This plate tops a benchtop dispenser's case and sets two slides square to each other. Datum: middle of the upper face, x right, y rearward, mm.

- Case: 432 × 356. Below, 2 mm panels centred at y ±175; cross rails, M3 at x ±60 and ±150, y ±162.
- Rear slide: two 15 wide rails at x ±32.5, y 51 to 177, M3 at y 74, 114, 154. Side bars: M3 at x ±53, y 70 and 140.
- Front slide: two guide blocks, 32 wide in y, centred at (±43, -82), M3 threads 20 × 25 facing down.
- Stop block 56 × 12 at (0, -53), two M4 20 apart; about 400 N along x.
- Drive opening: 29 diameter at (0, -99.8). Beneath: M3 at x 0, y -49.8 to 25.2, pitch 25; M4 at (±14, 2.2).
- Home switch: (-68.5, -99), M3 19 apart in y, leads downward.
- Pump bases: M4 at x ±63.5 and ±191.5, y 60.5; x ±104 and ±151, y 138.
- Earth: M4 beneath at (170, 110), (190, 95).
- Mass under 5 kg; 100 a year.

Squareness between the slides decides the process. I mill the deck from 6061 tooling plate: underside and outline first, then every seat on top in one set-up, so the machine sets the angle.

The rails lie in seats 15.1 mm wide and 1 mm deep. Each guide block pushes against the front wall of its seat, with 0.3 mm of room behind it.

The stop block also sits 1 mm deep, so the seat's ends take the push and the screws only the tilt. Its flat end bears on about 8 × 1 mm: 400 / 8 = 50 MPa, well under the alloy's yield.

At 9.5 mm, the plate keeps 4.5 mm under the guide blocks' screw heads after a 4 mm counterbore and the 1 mm seat. It weighs about 3.9 kg before cutting. The threads underneath for the drive are blind, so they open no way for liquid. Grooves 2.2 mm wide and 2 mm deep hold the panels without screws.

The model, in build123d:

```python
"""Deck."""

from build123d import *

UP = (0, 0, 1)
DOWN = (0, 0, -1)
BACK = (0, 1, 0)
CUT = Mode.SUBTRACT
PITCH = {2: 0.4, 2.5: 0.45, 3: 0.5, 4: 0.7, 5: 0.8}
CLEAR = {2: 2.4, 2.5: 2.9, 3: 3.4, 4: 4.5, 5: 5.5}
COUNTERBORE = {2.5: 5, 3: 6, 4: 7.5}
LEAD_IN = 0.3
CORNER_R = 3.2  # inside corners that a 6 mm cutter leaves
X_TRAVEL = 460
RAIL = {  # width, height, waist, hole pitch, screw, counterbore and its depth
    15: (15, 10, 12.6, 40, 3, 6, 4.5), 12: (12, 8, 10, 25, 3, 6, 4.5), 7: (7, 4.8, 5.8, 15, 2, 4.2, 2.3)}
BLOCK = {  # length, steel length, width, top and underside over the rail's seat, hole pitch along and across, thread and its depth
    15: (42, 26.7, 32, 16, 4, 20, 25, 3, 4), 12: (45.4, 32.4, 27, 13, 3, 20, 20, 3, 3.5), 7: (30.8, 21.8, 17, 8, 1.5, 13, 12, 2, 2.5)}
SWITCH_HOLES = 19
SWITCH_LEADS = (7.6, 2.54)
SWITCH_WINDOW_W = 4.6
SWITCH_POCKET = 4.5
CASE_W, CASE_D = 432, 356
DECK_T = 9.5
SIDE_T = 3
PANEL_T = 2
INSIDE_W = CASE_W - 2 * SIDE_T
DECK_EDGE_R = 2
PANEL_SETBACK = 2
PANEL_PLAY = 0.1
GROOVE_DEPTH = 2
PANEL_Y = CASE_D / 2 - PANEL_SETBACK  # outer face
CROSS_SCREW_IN = 16
TOP_RAIL_SCREWS = (-150, -60, 60, 150)
EARTH_AT = {"floor": (85, 135), "rear panel": (135, 45), "front panel": (172, 34), "deck rear": (170, 110), "deck front": (190, 95)}  # bare spots for the earth leads
PLATEN_Y = -91
POCKET_W = 54
SEAT_DEPTH = 1
X_RAIL_Y = 9
X_BLOCKS = (-43, 43)
X_SEAT_ROOM = 0.3
BUFFER_BLOCK = (56, 12, 15)
BUFFER_BLOCK_SCREWS = 20
BUFFER_Y = 38
X_SWITCH_X = -68.5
LEAD_BUSH = (2.5, 10, 4)
X_FLAG = (X_SWITCH_X - X_TRAVEL / 2, -8)
MODULE = 0.8
PINION_TEETH = 20
RACK_W = 10
RACK_Y = RACK_W - MODULE - POCKET_W / 2  # pitch line
PINION_R = MODULE * PINION_TEETH / 2
X_MOTOR_Y = PLATEN_Y + RACK_Y + PINION_R
SPILL_D = 29
MESH_TRAVEL = 2
MESH_RAIL_Y = 88.5
MESH_RAIL_L = 95
SPILL_Y = X_MOTOR_Y + MESH_TRAVEL / 2
MOUNT_END = 90
ABUTMENT_SCREWS = 28
ABUTMENT_Y = (MOUNT_END + MESH_TRAVEL, 114)
STAGE_W = 114
STAGE_FRONT = 41
SIDE_BAR_W = 8
SIDE_BAR_SCREWS = (70, 140)
STAGE_REAR = CASE_D / 2
SIDE_BAR_X = (STAGE_W - SIDE_BAR_W) / 2
Y_RAIL_X = 32.5
Y_RAIL_Y = 114
Y_RAIL_L = 126
PUMP_Y = 68
PUMP_BASE_X = 127.5
PUMP_BASE_SCREWS = [(sx * x, y) for sx in (-1, 1) for x, y in ((64, -7.5), (23.5, 70))]


def span(size, middle=0):
    return middle - size / 2, middle + size / 2


def grid(along, across, x=0, y=0):
    return [(x + sx * along / 2, y + sy * across / 2) for sx in (-1, 1) for sy in (-1, 1)]


def on_z(z, points):
    return [(x, y, z) for x, y in points]


def facing(points, way, sink=0):
    return [Plane(Vector(p) - Vector(way) * sink, z_dir=way).location for p in points]


def block(x, y, z, mode=Mode.ADD, r=0, along=Axis.Z):
    """A box between limits, with its edges along one axis rounded."""
    (x0, x1), (y0, y1), (z0, z1) = sorted(x), sorted(y), sorted(z)
    solid = Solid.make_box(x1 - x0, y1 - y0, z1 - z0, Plane((x0, y0, z0)))
    add(solid.fillet(r, solid.edges().filter_by(along)) if r else solid, mode=mode)


def slot(a, b, way, width, depth):
    """A slot with round ends about the points a and b."""
    a, b = Vector(a), Vector(b)
    with BuildSketch(Plane((a + b) / 2, x_dir=b - a, z_dir=way)) as outline:
        SlotCenterToCenter((b - a).length, width)
    extrude(outline.sketch, amount=-depth, mode=CUT)


def hole(points, way, d, depth, lead_in=0):
    with Locations(*facing(points, way)):
        Cylinder(d / 2, depth, align=(Align.CENTER, Align.CENTER, Align.MAX), mode=CUT)
        if lead_in:
            Cone(d / 2, d / 2 + lead_in, lead_in, align=(Align.CENTER, Align.CENTER, Align.MAX), mode=CUT)


def tapped(points, way, m, depth):
    """A blind thread, drilled two pitches deeper."""
    hole(points, way, m, depth)
    hole(points, way, m - PITCH[m], depth + 2 * PITCH[m])


def counterbored(points, way, m, sink, through):
    hole(points, way, COUNTERBORE[m], sink)
    hole(points, way, CLEAR[m], through)


def rail_holes(size, length, middle=0):
    pitch = RAIL[size][3]
    count = int((length - 10) // pitch) + 1
    return [middle + (k - (count - 1) / 2) * pitch for k in range(count)]


def lead_window(mouth, way, along, depth):
    """Room for the leads that leave a home switch's base."""
    slot(*(Vector(mouth) + Vector(along) * s for s in span(SWITCH_LEADS[0])), way, SWITCH_WINDOW_W, depth)


X_BLOCK_SCREWS = [p for x in X_BLOCKS for p in grid(*BLOCK[15][5:7], x, PLATEN_Y + X_RAIL_Y)]
X_SWITCH_Y = PLATEN_Y + X_FLAG[1]
X_SWITCH_SCREWS = [(X_SWITCH_X, y) for y in span(SWITCH_HOLES, X_SWITCH_Y)]
Y_RAIL_SCREWS = [(sx * Y_RAIL_X, y) for sx in (-1, 1) for y in rail_holes(15, Y_RAIL_L, Y_RAIL_Y)]
SIDE_BAR_DECK_SCREWS = [(sx * SIDE_BAR_X, y) for sx in (-1, 1) for y in SIDE_BAR_SCREWS]
MESH_RAIL_SCREWS = [(0, X_MOTOR_Y + y) for y in rail_holes(12, MESH_RAIL_L, MESH_RAIL_Y)]
BUFFER_BLOCK_Y = PLATEN_Y + BUFFER_Y
BUFFER_BLOCK_HOLES = [(x, BUFFER_BLOCK_Y) for x in span(BUFFER_BLOCK_SCREWS)]
ABUTMENT_HOLES = [(x, sum(ABUTMENT_Y) / 2) for x in span(ABUTMENT_SCREWS)]
CROSS_SCREW_Y = span(CASE_D - 2 * CROSS_SCREW_IN)

with BuildPart() as deck:
    block(span(CASE_W), span(CASE_D), (-DECK_T, 0))
    fillet(deck.edges().group_by(Axis.Z)[-1], DECK_EDGE_R)
    for sy in (-1, 1):  # grooves for the panels
        y, x = sy * (PANEL_Y - PANEL_T / 2), INSIDE_W / 2 + 0.5
        slot((-x, y, -DECK_T), (x, y, -DECK_T), DOWN, PANEL_T + 2 * PANEL_PLAY, GROOVE_DEPTH)
    for sx in (-1, 1):  # seats of the Y rails
        block(span(RAIL[15][0] + 0.1, sx * Y_RAIL_X), (STAGE_FRONT + 5, STAGE_REAR + 10), (-SEAT_DEPTH, 0), CUT, CORNER_R)
    for x in X_BLOCKS:  # seats whose front walls set the X blocks square to the Y rails, with room behind
        block(span(BLOCK[15][0] + 2, x), span(BLOCK[15][2] + X_SEAT_ROOM, PLATEN_Y + X_RAIL_Y + X_SEAT_ROOM / 2), (-SEAT_DEPTH, 0), CUT, 1.6)
    block(span(BUFFER_BLOCK[0] + 0.04), span(BUFFER_BLOCK[1] + 0.2, BUFFER_BLOCK_Y), (-SEAT_DEPTH, 0), CUT, 1.6)  # its ends take the blow
    hole(on_z(0, BUFFER_BLOCK_HOLES), UP, 4, DECK_T)
    hole([(0, SPILL_Y, 0)], UP, SPILL_D, DECK_T, LEAD_IN)
    hole([(sx * PUMP_BASE_X + x, PUMP_Y + y, 0) for sx in (-1, 1) for x, y in PUMP_BASE_SCREWS], UP, 4, DECK_T)
    hole(on_z(0, X_SWITCH_SCREWS + Y_RAIL_SCREWS + SIDE_BAR_DECK_SCREWS), UP, 3, DECK_T)
    lead_window((X_SWITCH_X, X_SWITCH_Y, 0), UP, BACK, SWITCH_POCKET)  # a rubber bush seals it from below
    hole([(X_SWITCH_X, X_SWITCH_Y, -DECK_T)], DOWN, *LEAD_BUSH[1:])
    hole([(X_SWITCH_X, X_SWITCH_Y, -DECK_T)], DOWN, CLEAR[4], DECK_T)
    counterbored(on_z(-DECK_T, X_BLOCK_SCREWS), DOWN, 3, 4, DECK_T)
    tapped(on_z(-DECK_T, MESH_RAIL_SCREWS), DOWN, 3, 5.5)
    tapped([(x, X_MOTOR_Y + y, -DECK_T) for x, y in ABUTMENT_HOLES], DOWN, 4, 6.5)
    tapped(on_z(-DECK_T, [EARTH_AT["deck rear"], EARTH_AT["deck front"]]), DOWN, 4, 6.5)
    tapped([(x, y, -DECK_T) for x in TOP_RAIL_SCREWS for y in CROSS_SCREW_Y], DOWN, 3, 6.8)

result = deck.part
```
